This gear takes the drive from a toy's output shaft and passes it to two crank gears. The shaft is drawn hexagon steel, 2.5 mm across flats, and a child slides the finished gear module onto it. The crank gears have 20 teeth of module 1, sit 18 mm to either side, and taper by 0.5° along their width. Two translucent plates enclose the gear: their inner faces are 5.8 mm apart, their outer faces 11 mm, and each has a 5.5 mm hole on the axis. At stall the shaft gives 73 mN m, all of which may reach one gear. The two modules on the shaft must agree in timing, so the builder has to see how the hexagon lies. It runs dry indoors at about 90 rpm, and 200,000 are made a year.

An 18 mm centre distance with 20-tooth partners leaves 16 teeth. At stall a tooth carries 73 / 8 = 9 N, so ABS is enough over a face 5.4 mm wide.

A 5.3 mm hub on each side runs in the plates' holes and ends flush with their outer faces. That also makes the bore 11 mm long. The bore is 2.55 mm across flats in the middle and opens by 0.5° toward both ends, with wide mouths to help the shaft in.

One flat of error on the shaft would shift the cranks by 60 × 16/20 = 48°. Two small arrows are therefore sunk into each face, in line with corners of the hexagon.

Both faces are hollowed to a 1.6 mm web with four spokes. In the injection mould the teeth lie wholly in one half and taper against those of the crank gears, so the flanks bear over their full width. Between mouth and chamfer the hub's end keeps a flat ring only 0.5 mm wide, too narrow for a hot tip. A 0.8 mm pin gate therefore feeds the web in one of the hollows, where its scar lies 1.9 mm below the face and clears the plate.

Without draft, the walls of the hollows would drag on the steel over their depth of 1.9 mm. The hollows therefore narrow by 1° from the face toward the web, which adds 0.03 mm to each wall at its foot.

CAD program (CadQuery, mm):

```python
"""Centre gear. Its teeth taper against the crank gears', so the flanks bear over their whole width."""

import math
import cadquery as cq

PLAY = 0.2  # running fits, taken off the shaft
LEAD_IN = 0.3
DRAFT, FIT_DRAFT = 1, 0.5  # on walls, and on journals and bores
FIT_SLOPE = math.tan(math.radians(FIT_DRAFT))
PLATE_IN, PLATE_OUT = 2.9, 5.5
SIDE_MODULE = 1
CENTRE_TEETH = 16
SIDE_GEAR_HALF, SIDE_WEB_T = PLATE_IN - PLAY, 1.6
HUB_HOLE, CENTRE_RIM_D, SPOKE_W = 5.5, 10.6, 1.2
ARROW_X, ARROW_R, ARROW_DEPTH = 6.1, 0.9, 0.25  # timing arrows, in line with the hexagon's corners
PINION_TEETH = 8
SHAFT_AF = 2.5
SHAFT_MOUTH = 3.1
SIDES = (-1, 1)


def polar(radius, degrees):
    return radius * math.cos(math.radians(degrees)), radius * math.sin(math.radians(degrees))


def level(z, facing):
    """A workplane at that height that faces up (+1) or down (-1)."""
    return cq.Workplane(cq.Plane((0, 0, z), (1, 0, 0), (0, 0, facing)))


PRESSURE_ANGLE = math.radians(20)
THINNING = 0.1  # of a module on each tooth: backlash for moulded gears


def tooth_half_angle(module, teeth, shift, radius):
    """Half the angle that an involute tooth fills at that radius, in degrees."""
    roll = math.acos(min(module * teeth / 2 * math.cos(PRESSURE_ANGLE) / radius, 1))
    at_pitch = (math.pi / 2 + 2 * shift * math.tan(PRESSURE_ANGLE) - THINNING) / teeth
    return math.degrees(at_pitch + math.tan(PRESSURE_ANGLE) - PRESSURE_ANGLE - math.tan(roll) + roll)


def gear_radii(module, teeth, shift=0):
    """Root and tip; a pinion's tips are shortened to keep their land."""
    pitch = module * teeth / 2
    return pitch + module * (shift - 1.25), pitch + module * (shift + (0.85 if teeth == PINION_TEETH else 1))


def gear_outline(workplane, module, teeth, shift=0):
    root, tip = gear_radii(module, teeth, shift)
    start = max(root, module * teeth / 2 * math.cos(PRESSURE_ANGLE))
    middle = (start + tip) / 2
    foot, waist, land = [tooth_half_angle(module, teeth, shift, r) for r in (start, middle, tip)]
    step = 360 / teeth
    outline = workplane.moveTo(*polar(start, -foot))
    for k in range(teeth):
        a = k * step
        outline = (
            outline.threePointArc(polar(middle, a - waist), polar(tip, a - land))
            .threePointArc(polar(tip, a), polar(tip, a + land))
            .threePointArc(polar(middle, a + waist), polar(start, a + foot))
            .threePointArc(polar(root, a + step / 2), polar(start, a + step - foot))  # a fully rounded root
        )
    return outline.close()


def side_teeth(teeth, parted):
    """A side gear's toothed ring; its draft runs one way, from the face (+1 or -1) on which the mould parts."""
    outline = gear_outline(level(parted * SIDE_GEAR_HALF, -parted), SIDE_MODULE, teeth)
    return outline.extrude(2 * SIDE_GEAR_HALF, taper=FIT_DRAFT)


def journal(d, length):
    """A running pin on z = 0, with the least draft and a lead-in."""
    end_r = d / 2 - length * FIT_SLOPE
    return (
        cq.Workplane("XZ")
        .polyline(
            [
                (0, 0),
                (d / 2, 0),
                (end_r + LEAD_IN * FIT_SLOPE, length - LEAD_IN),
                (end_r - LEAD_IN, length),
                (0, length),
            ]
        )
        .close()
        .revolve(360, (0, 0, 0), (0, 1, 0))
    )


def mouth(d, side):
    """The lead-in of a hole along z, at its upper (+1) or lower (-1) end."""
    return cq.Workplane(
        obj=cq.Solid.makeCone(
            d / 2 + LEAD_IN, d / 2 - LEAD_IN, 2 * LEAD_IN, cq.Vector(0, 0, side * PLATE_OUT), cq.Vector(0, 0, -side)
        )
    )


def timing_arrows(face):
    return (
        level(face * SIDE_GEAR_HALF, -face)
        .polarArray(ARROW_X, 0, 360, 2)
        .polygon(3, 2 * ARROW_R)
        .extrude(ARROW_DEPTH)
    )


hub_d = HUB_HOLE - PLAY
hollow = cq.Sketch().circle(CENTRE_RIM_D / 2).circle(hub_d / 2, mode="s")
for angle in (0, 90):
    hollow = hollow.rect(2 * CENTRE_RIM_D, SPOKE_W, angle=angle, mode="s")

gear = side_teeth(CENTRE_TEETH, -1)
for side in SIDES:
    hollows = (
        level(side * SIDE_GEAR_HALF, -side)
        .placeSketch(hollow)
        .extrude(SIDE_GEAR_HALF - SIDE_WEB_T / 2, taper=DRAFT)  # the hollows narrow toward the web
    )
    gear = gear.cut(hollows)

pin = journal(hub_d, PLATE_OUT - SIDE_GEAR_HALF).translate((0, 0, SIDE_GEAR_HALF))
gear = gear.union(pin).union(pin.rotate((0, 0, 0), (1, 0, 0), 180))

bore_af = SHAFT_AF + PLAY / 4 + 2 * PLATE_OUT * FIT_SLOPE  # at the ends; it narrows toward the middle
for side in SIDES:
    bore = (
        level(side * PLATE_OUT, -side)
        .polygon(6, bore_af / math.cos(math.pi / 6))  # slides on the shaft
        .extrude(PLATE_OUT, taper=FIT_DRAFT)
    )
    gear = gear.cut(mouth(SHAFT_MOUTH, side)).cut(timing_arrows(side)).cut(bore)

result = gear
```
